A servo gearbox drives a robot carriage along a rack through this gear, with up to 2,250 N at the teeth in both directions, in a moulding shop with dust and little grease. The gearbox shaft is 32 mm in diameter and 41.1 mm long from shoulder to end, where a 37 mm washer is screwed on, with a 10 x 8 mm parallel key, 32 mm long, that starts 5 mm from the shoulder and stands 3 mm proud; the rack is module 2 with a 20° pressure angle, its pitch line is 30 mm from the shaft's axis, and its teeth lie 16 to 40 mm from the shoulder. We need 60 a year.

A pitch radius of 30 at module 2 gives 30 teeth. The face is 26 wide, so it covers the rack's 24 with 1 to spare at each side. At the peak force the tooth root sees about 2,250 / (24 × 2 × 0.36) = 130 MPa. C45 carries that, and the hardened teeth resist wear where grease is scarce.

The rest of the shaft's length becomes a hub of 50 diameter, which brings the gear to 41 overall. It gives the key its full length: 67.5 N m at a radius of 16 is 4.2 kN, or 44 MPa on the key's side. Above the keyway, 8.2 of metal remains under the tooth roots. Between shoulder and washer the gear has 0.1 of play, and an M6 set screw in the hub, which presses on the key, keeps it from moving in that.

The blank is turned, then hobbed and broached, and the teeth are then induction hardened. The teeth are thinned by 0.15 for backlash.

CAD program (CadQuery, mm):

```python
"""Pinion. Its toothed end, at the washer, is on z = 0; the hub's end, at the shaft's shoulder, is on z = 41."""

import math
import cadquery as cq

LEAD_IN = 0.5
MODULE = 2
PINION_TEETH = 30
BACKLASH = 0.15
PINION_FACE = 26
PINION_HUB = 50
PINION_H = 41
PINION_FILLET = 0.8
GEAR_SHAFT = 32
SET_SCREW_Z = 33.5
KEY = (10, 8, 32)
KEYWAY = 3.3
KEYWAY_R = 0.5

radius, angle = MODULE * PINION_TEETH / 2, math.radians(20)
base, root, tip = radius * math.cos(angle), radius - 1.25 * MODULE, radius + MODULE
involute = lambda a: math.tan(a) - a
half = lambda r: (math.pi * MODULE / 4 - BACKLASH / 2) / radius + involute(angle) - involute(math.acos(min(base / r, 1)))
polar = lambda r, a: (r * math.cos(a), r * math.sin(a))
radii = [base + (tip - base) * (k / 5) ** 1.5 for k in range(6)]
step = 2 * math.pi / PINION_TEETH

outline = cq.Workplane("XY").moveTo(*polar(root, -half(base)))
for k in range(PINION_TEETH):
    a = k * step
    outline = (
        outline.lineTo(*polar(base, a - half(base)))
        .spline([polar(r, a - half(r)) for r in radii[1:]], includeCurrent=True)
        .threePointArc(polar(tip, a), polar(tip, a + half(tip)))
        .spline([polar(r, a + half(r)) for r in radii[-2::-1]], includeCurrent=True)
        .lineTo(*polar(root, a + half(base)))
        .threePointArc(polar(root, a + step / 2), polar(root, a + step - half(base)))
    )

hub = cq.Workplane("XY").circle(PINION_HUB / 2).extrude(PINION_H)
pinion = (
    outline.close()
    .extrude(PINION_FACE)
    .union(hub)
    .edges("%CIRCLE")
    .filter(lambda e: e.IsClosed())
    .edges("<Z")
    .fillet(PINION_FILLET)
)

bore = cq.Workplane("XY").circle(GEAR_SHAFT / 2).extrude(PINION_H)
pinion = pinion.cut(bore).faces(">Z").edges(cq.selectors.RadiusNthSelector(0)).chamfer(LEAD_IN)

# keyway to DIN 6885
keyway = (
    cq.Workplane("XY")
    .box(GEAR_SHAFT / 2 + KEYWAY, KEY[0], PINION_H, centered=(False, True, False))
    .edges("|Z and >X")
    .fillet(KEYWAY_R)
)
set_screw = cq.Workplane("YZ", origin=(PINION_HUB / 2, 0, SET_SCREW_Z)).circle(6 / 2).extrude(-8)

result = pinion.cut(keyway).cut(set_screw)
```
